The laminated core of a power transformer is insulated from its steel clamps and would charge up between the windings, so it needs one connection, and only one, to an earthed clamp. The connection starts at an M8 bolt with an 18 mm spring washer on the clamp's top flange; 68 mm from the bolt toward the core, the yoke's 0.27 mm strips can be parted, with their upper edges 5 mm below the flange's top face, and the clamps, which bear on the yoke from 40 to 100 mm below that face, then press them together again. It carries charging current only, lies in oil of up to 100 °C, and is needed 300 times a year.

One end is bolted and the other is held by nothing but the pressure between core strips, so the part is a thin copper strap, cut flat, bent once and tinned for its contacts.

It is 0.5 mm thick, about two core strips, so it hardly spreads the stack where it goes in. The bend has an inside radius of 1 mm and lies 68 mm from the bolt hole, over the parted strips. From there the strap reaches 55 mm below the flange's face. The first 5 mm are above the strips, so 50 mm lie between them. The clamps bear on the yoke only from 40 mm down, so just the last 15 mm are sure to be gripped; at 25 mm width that gives 375 mm² of contact on each face, ample for a charging current.

The same width takes the 18 mm washer with room to spare. The hole is 9 mm for the M8 bolt, and the strap runs 12 mm past its centre, so the whole washer bears on copper.

CAD program (build123d, mm):

```python
"""Earth strap. From its bolt on the clamp, toward the core and down between the yoke's strips, which the clamps press onto it."""

from build123d import *

CLEAR = {5: 5.5, 8: 9, 10: 11, 12: 14, 16: 18, 20: 22}
HANGER_Y = 176
STRAP_Y = 108
STRAP_W = 25
STRAP_T = 0.5
STRAP_DROP = 55


def folded(plane, path, width, thickness, radius, edge=0):
    """A strip bent along a middle line in plane, with that inside radius; its width is centred on the plane, and edge rounds its section."""
    with BuildPart() as p:
        with BuildLine(plane) as middle:
            FilletPolyline(*path, radius=radius + thickness / 2)
        start, second = (plane.from_local_coords(c) for c in path[:2])
        with BuildSketch(Plane(start, x_dir=plane.z_dir, z_dir=second - start)) as s:
            Rectangle(width, thickness)
            if edge:
                fillet(s.vertices(), edge)
        sweep(path=middle.wire())
    return p.part


y = STRAP_Y - HANGER_Y
with BuildPart() as p:
    add(folded(Plane.YZ, [(12, STRAP_T / 2), (y, STRAP_T / 2), (y, -STRAP_DROP)], STRAP_W, STRAP_T, 1))
    Hole(CLEAR[8] / 2)

result = p.part
```
